Eight contact heads hang under the ring of a wafer prober. Each needs a body that slides 5 mm in and out, swings a little, and stays where it is put.

Distances are along the head from its pivot screw, at mid-travel.

- The body slides against the ring's flat underside. The ring's bore begins 9 mm inward.
- Pivot: a screw with a shoulder 4 mm across and 6 mm long. Two 0.8 mm washers and a wave washer on it, 2.1 mm in all, press the body up.
- Setting tool: a 2.97 mm ball reaches 2.2 to 2.6 mm below the ring, 23 mm outward.
- Height screw: stainless, M3 x 0.25, 13.4 mm inward. It is turned from above through the ring's bore and carries about 5 N.
- A spring strip 14 mm wide is held underneath by two M2 x 4 screws, 31.1 mm outward and 4 mm either side of the centreline.
- Dry laboratory air. 320 a year.

Free-cutting brass suits the finest feature, the M3 x 0.25 thread: it cuts cleanly, and a stainless screw does not gall in it. The body is milled from plate, since 320 a year would not repay a die.

The thickness comes from the pivot screw. Its 6 mm shoulder less 2.1 mm of washers leaves 3.9 mm, which also gives the height screw more than 15 threads. But with two 0.8 mm washers the wave washer has only 0.5 mm, the thickness of its own sheet: it is pressed flat, and the body is clamped or loose as the washers' thickness varies, instead of sliding under a steady drag. So the pivot's designer is asked for a 0.5 mm washer, a stock M4 size, in place of the 0.8 mm one next to the screw's head. That gives the wave washer 2.1 - 0.8 - 0.5 = 0.8 mm, between its 0.5 mm when flat and the 1 mm or more that it stands when free, and leaves the body at 3.9 mm. Thinning both washers would give it 1.1 mm, in which a low one is loose.

A slot 4.03 mm wide and 9.03 mm long runs on the 4 mm shoulder. It allows the 5 mm of travel and the swing, with only 0.03 mm of side play. A 3 mm hole takes the setting tool's ball.

The height screw sits near the inner end. With the head fully out, its thread still clears the edge of the ring's bore by 0.4 mm, so it can be reached at every setting.

The plan is 51 mm long and tapers from 14 mm at the back, the width of the spring strip, to 9 mm.

The part in build123d (millimetres):

```python
"""Probe body.

x runs outward from the ring's axis, with the pivot screw at PIVOT_R, and z = 0 is the ring's underside.
The head is drawn 1.6 mm inward of mid-travel; REACH is its travel from there.
"""

from build123d import *

REACH = (-0.9, 4.1)
BODY_X = (35, 86)
BODY_T = 3.9
PIVOT_R = 53
SETTING_R = 76
FLEX_SCREWS = [(82.5, -4), (82.5, 4)]
HEIGHT_X = 38
UP = (Align.CENTER, Align.CENTER, Align.MIN)
CUT = Mode.SUBTRACT


def holes(d, z0, z1, *places):
    """Holes from z0 to z1 in the piece being built."""
    with Locations(*(places or [(0, 0)])), Locations((0, 0, z0)):
        Cylinder(d / 2, z1 - z0, align=UP, mode=CUT)


def pivot_slot(width):
    """Room for the head's reach, about the pivot screw, in the sketch being built."""
    with Locations((PIVOT_R - sum(REACH) / 2, 0)):
        SlotCenterToCenter(REACH[1] - REACH[0], width, mode=CUT)


with BuildPart() as body:
    with BuildSketch() as plan:
        Polygon((BODY_X[0], 4.5), (BODY_X[0], -4.5), (BODY_X[1], -7), (BODY_X[1], 7), align=None)
        fillet(plan.vertices().group_by(Axis.X)[-1], 2)
        pivot_slot(4.03)
    extrude(amount=-BODY_T)
    holes(3, -BODY_T, 0, (SETTING_R - sum(REACH) / 2, 0), (HEIGHT_X, 0))
    holes(2, -BODY_T, 0, *FLEX_SCREWS)

result = body.part
```
